- The drone's battery is strapped to this piece on the bench, then both go into the body through a hatch and are secured by hand.
- Battery: 54 wide, 145 long, 50 high, 850 g, on a 1 mm rubber pad. Two straps 16 wide and 1.2 thick go round pack and piece.
- Datum: a fixed boss on the floor's top face, 10 mm across and 5 high, with an M3 thread. Distances run aft.
- Pack middle at 84.5 mm; straps at 44 and 124.
- The 2 mm floor has a window 20.3 wide from 119 to 163.3 mm, with 6 mm free beneath.
- Thumb screw: M3 x 8.
- Room above the floor: 57 mm wide, from 6 to 165 aft of the datum. Round the boss the body's foam leaves only a pocket 14.4 wide, which ends 7.2 ahead of the datum; from 6 above the floor the body is open there too.
- Hard landing: 4 g, so 33 N from the pack in any direction.
- 300 a year, dry.

One screw can hold the pack if the other end hooks in. The rear has a 20 mm wide hook that drops through the window and reaches 6.7 mm under the floor. Its tapered nose finds the opening. The front ends in a cap whose conical socket centres on the boss, and the thumb screw bears on top.

The plate is 3 mm thick. The straps run in channels 1.4 mm deep on its underside, so it still lies flat on the floor. Two windows save material.

Fences 8 mm high stop the pack at both ends. If the 2.2 mm front fence takes all 33 N, at about 6 mm up, bending is about 6 MPa over its 38 mm width.

Laser-sintered PA12 suits this: hook, channels and socket face different ways, which would complicate a mould for 300 pieces. The price of the fences is that the pack's position is fixed.

The part in OpenSCAD (millimetres):

```openscad
// Battery sled. It lies on the floor tray, with the straps in channels under it.
//
// y points aft and z up; the datum, the middle of the boss at the floor's top face, is at y = -149, z = 18.

$fn = 96;
eps = 0.01;

GAP = 0.2;  // play between hook and floor, and over the straps in their channels
FIT = 0.3;  // play of the socket on the boss, and at each end of the pack
TRAY_T = 2;
FLOOR_Z = 16;
BATTERY = [54, 145, 50];
BATTERY_Y = -64.5;
STRAP_Y = [-105, -25];
STRAP_W = 16;
STRAP_T = 1.2;
SLED_T = 3;
SLED_Y = [-139.5, 14];
SLED_FENCE = 8;
SLED_WINDOWS = [[-125, 16], [-3, 16]];  // y and length of each window
HOOK_HALF = 10;
HOOK_Y = [11, 21];
HOOK_T = 2.2;
BOSS_Y = -149;
BOSS_D = 10;
BOSS_H = 5;

low = FLOOR_Z + TRAY_T;
half = BATTERY[0] / 2;
cap = BOSS_D + 4;
top = low + SLED_T;
pack = around(BATTERY_Y, BATTERY[1] + 2 * FIT);

function around(middle, size) = [middle - size / 2, middle + size / 2];

module block(x, y, z) {
    translate([x[0], y[0], z[0]])
        cube([x[1] - x[0], y[1] - y[0], z[1] - z[0]]);
}

module plate() {
    translate([0, 0, low])
        linear_extrude(SLED_T)
            difference() {
                union() {
                    hull()
                        for (side = [-1, 1]) {
                            translate([side * (half - 3), SLED_Y[0] + 3]) circle(3);
                            translate([side * (half - 8), SLED_Y[1] - 8]) circle(8);
                        }
                    translate([-cap / 2, BOSS_Y])
                        square([cap, SLED_Y[0] - BOSS_Y + 1]);
                }
                for (w = SLED_WINDOWS)
                    translate([0, w[0]])
                        offset(r = 4)
                            square([BATTERY[0] - 18 - 8, w[1] - 8], center = true);
            }
}

module hook() {
    r = 1;
    bottom = FLOOR_Z - GAP - HOOK_T;
    intersection() {
        rotate([90, 0, 90])
            linear_extrude(2 * HOOK_HALF, center = true)
                polygon([
                    [HOOK_Y[0], top],
                    for (a = [180:7.5:270]) [HOOK_Y[0] + r + r * cos(a), bottom + r + r * sin(a)],
                    [HOOK_Y[1], bottom],
                    [HOOK_Y[1], FLOOR_Z - 1],
                    [HOOK_Y[1] - 2, FLOOR_Z - GAP],
                    [SLED_Y[1], FLOOR_Z - GAP],
                    [SLED_Y[1], top]
                ]);
        // it finds the window
        linear_extrude(top + 1)
            polygon([
                [HOOK_HALF, HOOK_Y[0]],
                [HOOK_HALF, SLED_Y[1] + 1],
                [HOOK_HALF - 3, HOOK_Y[1]],
                [3 - HOOK_HALF, HOOK_Y[1]],
                [-HOOK_HALF, SLED_Y[1] + 1],
                [-HOOK_HALF, HOOK_Y[0]]
            ]);
    }
}

// Tapered socket for the boss, with the screw hole above it
module socket() {
    rotate_extrude()
        polygon([
            [0, -eps],
            [(BOSS_D + 1.4) / 2, -eps],
            [(BOSS_D + 1.4) / 2, 0],
            [(BOSS_D + FIT) / 2, BOSS_H],
            [3.4 / 2, BOSS_H],
            [3.4 / 2, SLED_T + BOSS_H + eps],
            [0, SLED_T + BOSS_H + eps]
        ]);
}

difference() {
    union() {
        plate();
        for (y = [[SLED_Y[0], pack[0]], [pack[1], HOOK_Y[0]]])
            block(around(0, BATTERY[0] - 16), y, [top, top + SLED_FENCE]);
        hook();
        translate([0, BOSS_Y, low])
            cylinder(h = SLED_T + BOSS_H, d = cap);
    }
    for (y = STRAP_Y)
        block([-half - eps, half + eps], around(y, STRAP_W + 1), [low - eps, low + STRAP_T + GAP]);
    translate([0, BOSS_Y, low])
        socket();
}
```
